On its way out of a spray cart, a 14 mm rubber hose passes under a fixed 12 mm stainless rod that spans two side plates 206 mm apart, and it wanders up to 85 mm to either side of the middle. The part wanted here, 300 a year, runs on that rod and presses the hose down, so that it clears the upper edge of a slot 32 mm further on, which lies 7 mm below the rod's axis. The hose runs at up to 0.8 m/s and pulls with up to 98 N while it bends by 15 degrees; water, soil and spray chemicals come with it, and nobody will grease anything.

The push on the roller is small: 98 N turned through 15 degrees gives 26 N. What matters is running wet and dry on a stainless rod without grease, and acetal does that.

The diameter follows from the slot. At 20 mm, the hose's top passes 10 mm below the rod's axis, 3 mm clear of the slot's edge. The bore is 12.3 mm, loose enough to turn with some grit in it, and leaves a wall of nearly 4 mm.

I make the roller 204 mm long, so it covers the hose's whole wander. The side plates keep it in place with 1 mm to spare at each end, and no collars are needed. It is turned from rod and drilled from both ends, as the bore is long, and its edges are chamfered by 0.5 mm.

The part in CadQuery (millimetres):

```python
"""Hold down roller."""

import cadquery as cq

INSIDE = 103  # half the width between the side plates
ROD_D = 12
HOLD_DOWN_D = 20

roller = (
    cq.Workplane("XY")
    .circle(HOLD_DOWN_D / 2)
    .circle((ROD_D + 0.3) / 2)
    .extrude(INSIDE - 1, both=True)
    .faces("<Z or >Z")
    .edges()
    .chamfer(0.5)
)

result = roller
```
